This is the load-bearing layer of a jeweller's bench top, 300 a year, covered by 1 mm sheets on both faces and edged by a 3 mm metal rim whose outside measures 930 x 600 mm, with a front recess of 475 mm radius, 125 mm deep. From the centre of its underside (x right, y to the rear), 8 mm dowels rise at x ±395.5, y 15; M6 screws at x ±395.5, y -155 and 185; and 4 mm wood screws of two hangers at x ±190.5, y -122, 38 and 198. The rim is held by 22 wood screws, 3 x 20 mm, driven level at 32.5 mm up: in the recess at 6.5, 23 and 39.5 degrees to either side of its middle, beside it at x ±340 and ±415, in each end at y -240, 0 and 240, and in the back at x ±25, ±220 and ±415. A removable bench pin, 70 mm wide, enters the recess's middle, 21.5 mm up, by a tongue 44 mm wide and 16 mm thick at its shoulder, 50 mm long, each cheek tapering 2 degrees, the shoulder staying 5 mm off; it brings 200 N at 100 mm from the edge, the surface carries 1,000 N spread over it, and indoor humidity varies by season.

A solid board this deep would move several millimetres between seasons and strain the rim, so I choose 38 mm multilayer plywood. The mortise for the pin decides the thickness. At its mouth it is 15.65 mm high, leaving 8.7 mm of plywood above and 13.7 mm below.

The mortise is 51 mm deep, 6 mm beyond the seated tongue, so a shrunken pin can be pushed further in. It is 56 mm wide with 5.5 mm corner radii for the cutter, which leaves a flat 45 mm for the 44 mm tongue to swell in. The edge is flat across the 70 mm in front of it, to face the pin's shoulder.

The outline is routed 3 mm inside the rim's outer line, together with the face sheets. The M6 screws get 10 mm holes for screw-in inserts, since machine threads don't hold in plywood. An 8 mm hole beside the mortise takes a small stake.

The model, in CadQuery:

```python
"""Top core."""

from math import cos, radians, sin, sqrt, tan
import cadquery as cq

TOP_W, TOP_D, TOP_Z, TOP_T, CORNER_R = 930, 600, 960, 40, 25
RECESS_R, RECESS_D, RECESS_ANGLE = 475, 125, 40
LAMINATE = 1  # pressed on both faces of the multiplex core before the top is cut to shape
CORE_T, CORE_Z = TOP_T - 2 * LAMINATE, TOP_Z - TOP_T + LAMINATE
RIM_H, RIM_T, RIM_PROUD = 19.05, 3, 3  # 3/4 inch flat bar
RIM_Z = TOP_Z + RIM_PROUD - RIM_H / 2
RIM_ANGLES, RIM_FRONT_X = (6.5, 23, 39.5), (340, 415)  # screws in the recess and beside it
RIM_SIDE_Y = (-240, 0, 240)
RIM_REAR_X = (25, 220, 415)
PIN_W = 70
PIN_H = 45
PIN_GAP = 5  # behind the shoulder, so that a shrunk or worn pin still wedges
TONGUE_W = 44
TONGUE_T = 16
TAPER = 2
MORTISE_L, MORTISE_R = 56, 5.5
STAKE_D, STAKE_X, STAKE_Z = 8, -41, 939
STAKE_DEPTH = 30
RECESS_Y = -TOP_D / 2 + RECESS_D - RECESS_R  # centre of the arc
SEAT_Y = RECESS_Y + sqrt((RECESS_R + RIM_T) ** 2 - (PIN_W / 2) ** 2)  # flat for the pin's shoulder
PIN_Y, PIN_Z = SEAT_Y - PIN_GAP, TOP_Z - TOP_T + PIN_H / 2  # the taper seats before the shoulder
LEG = 55
OPENING = 705
FRAME_Y = 15
LEG_X = (OPENING + LEG) / 2
TOP_SCREW_X, TOP_SCREWS, TOP_DOWELS = 15.5, (-170, 170), (0,)  # from the middle of the frame's rail under each end of the top
PLAY = 1
DOWEL_D = 8
DOWEL_DEPTH = 21
INSERT_PILOT = 10
SMALL_SCREW = (3, 20)
HANGER_SCREW = (4, 80)
PILOT = {2.2: 1.6, 3: 2.1, 3.5: 2.5, 3.9: 2.8, 4: 2.8, 4.5: 3.2}
HANGER_X = 170
HANGER_Y = -172
HANGER_W = 28
LEDGE_W = 13
HANGER_H = 58
HANGER_SCREWS = (50, 210, 370)
HANGER_SCREW_X = (LEDGE_W + HANGER_W) / 2
REAR = cq.Vector(0, 1, 0)
UP = cq.Vector(0, 0, 1)
SIDES = (-1, 1)


def seat(point, outward):
    """The place of a hole's mouth or of a fastener's head."""
    return cq.Plane(origin=point, normal=outward).location


def holes(body, seats, d, depth):
    """Drill to this depth below each seat, and clear whatever stands in front of it."""
    drill = cq.Workplane("XY").circle(d / 2).extrude(depth, both=True).val()
    drills = cq.Compound.makeCompound([drill.moved(place) for place in seats])
    return body.cut(cq.Workplane(obj=drills))


def pilot_holes(body, seats, screw, through):
    """Pilots for wood screws that have passed through so much already."""
    d, length = screw
    return holes(body, seats, PILOT[d], length - through + 1)


def core_blank():
    """The top's outline, less the thickness of the rim, with a flat for the pin."""
    x, y, angle = TOP_W / 2 - RIM_T, TOP_D / 2 - RIM_T, radians(RECESS_ANGLE)
    recess_r = RECESS_R + RIM_T
    apex = RECESS_Y + recess_r / cos(angle)
    mouth = (apex + y) / tan(angle)
    blank = (
        cq.Workplane("XY")
        .polyline([(0, apex), (mouth, -y), (x, -y), (x, y), (-x, y), (-x, -y), (-mouth, -y)])
        .close()
        .extrude(CORE_T)
    )
    blank = blank.edges("|Z").filter(lambda e: abs(e.Center().x) > 1).fillet(CORNER_R - RIM_T)
    blank = blank.edges("|Z").filter(lambda e: abs(e.Center().x) < 1).fillet(recess_r)
    flat = cq.Workplane("XY", origin=(0, SEAT_Y, 0)).box(PIN_W, RIM_T, CORE_T, centered=(True, False, False))
    return blank.union(flat)


def rim_seats(z, sides=SIDES):
    spokes = [(sin(radians(a)), cos(radians(a))) for a in RIM_ANGLES]
    half = [(RECESS_R * u, RECESS_Y + RECESS_R * v, -u, -v) for u, v in spokes]
    half += [(x, -TOP_D / 2, 0, -1) for x in RIM_FRONT_X]
    half += [(TOP_W / 2, y, 1, 0) for y in RIM_SIDE_Y]
    half += [(x, TOP_D / 2, 0, 1) for x in RIM_REAR_X]
    return [seat((s * x, y, z), (s * u, v, 0)) for s in sides for x, y, u, v in half]


def top_seats(z, places):
    return [seat((s * (LEG_X + TOP_SCREW_X), FRAME_Y + y, z), -UP) for s in SIDES for y in places]


def hanger_seats(z):
    return [seat((s * (HANGER_X + HANGER_SCREW_X), HANGER_Y + y, z), -UP) for s in SIDES for y in HANGER_SCREWS]


def taper(length):
    """Distance behind the shoulder and thickness of the tongue's taper, at the shoulder and this far behind it."""
    return [(y, TONGUE_T - 2 * y * tan(radians(TAPER))) for y in (0, length)]


core = core_blank()

# mortise, wider than the tongue can swell
sections = [
    cq.Sketch()
    .rect(TONGUE_W + PLAY + 2 * MORTISE_R, thickness)
    .vertices()
    .fillet(MORTISE_R)
    .moved(cq.Location((0, 0, -y)))
    for y, thickness in taper(MORTISE_L)
]
mortise = cq.Workplane("XZ", origin=(0, PIN_Y, PIN_Z - CORE_Z)).placeSketch(*sections).loft(ruled=True)
core = core.cut(mortise)

core = holes(core, [seat((STAKE_X, SEAT_Y, STAKE_Z - CORE_Z), -REAR)], STAKE_D, STAKE_DEPTH)
core = holes(core, top_seats(0, TOP_SCREWS), INSERT_PILOT, DOWEL_DEPTH)
core = holes(core, top_seats(0, TOP_DOWELS), DOWEL_D, DOWEL_DEPTH)
core = pilot_holes(core, hanger_seats(0), HANGER_SCREW, HANGER_H + LAMINATE)
core = pilot_holes(core, rim_seats(RIM_Z - CORE_Z), SMALL_SCREW, 0)

result = core
```
